A belt-drive motor hangs inside a robot's forearm, put in from outside through a window. This part carries it and lets the fitter tension the belt. Datum: the motor's axis in mid position, on the forearm's pad; x along the forearm toward the wrist.

- Pad: at the bottom of a round recess Ø120, 15 mm deep; window from x -46 to 100, 84 mm wide; four M5 threads at x ±12, y ±48.
- Motor: 80 mm square flange level with the pad, Ø70 spigot 3 mm high, four 5.5 mm holes on Ø90 at 45°.
- Belt pull: 280 N along x, 29.5 mm above the pad; 7 N m of motor torque.
- Adjustment: at least 1.5 mm each way along x.
- Dry room; 300 a year.

The motor must pass the window, so its flange cannot rest on the pad. A plate laid across the window holds it from above. The shape is flat and the loads are small: the belt's pull tilts the plate with 280 x 0.0295 = 8.3 N m. Laser-cut S235 does the job.

At 6 mm thick the plate gives the motor's M5 screws a little more than one diameter of thread, so no nuts are needed. It also takes the whole 3 mm spigot, in a hole of 70.4 mm.

Four slots, 5.5 mm wide and 9.5 mm long, lie along x and give 2 mm of travel each way. The outline is a plain Ø114 disc, which leaves 3 mm all round in the recess, so the full travel can be used.

CAD program (CadQuery, mm):

```python
"""Motor plate."""

import cadquery as cq


def corners(u, v):
    return (u, v), (-u, v), (-u, -v), (u, -v)


CLEAR = {3: 3.4, 4: 4.5, 5: 5.5, 6: 6.6, 8: 9, 10: 11, 12: 13.5, 20: 22}

# AC servo motor 80 frame
SPIGOT, PCD, SCREW = 70, 90, 5
MOTOR_PLATE_D, MOTOR_PLATE_T, MOTOR_PLATE_SCREWS = 114, 6, corners(12, 48)

plate = (
    cq.Workplane("XY")
    .circle(MOTOR_PLATE_D / 2)
    .circle((SPIGOT + 0.4) / 2)
    .extrude(MOTOR_PLATE_T)
)

slots = (
    cq.Workplane("XY")
    .pushPoints(MOTOR_PLATE_SCREWS)
    .slot2D(CLEAR[5] + 4, CLEAR[5])
    .extrude(MOTOR_PLATE_T)
)

bolts = (
    cq.Workplane("XY")
    .polarArray(PCD / 2, 45, 360, 4)
    .circle(SCREW / 2)
    .extrude(MOTOR_PLATE_T)
)

result = plate.cut(slots).cut(bolts)
```
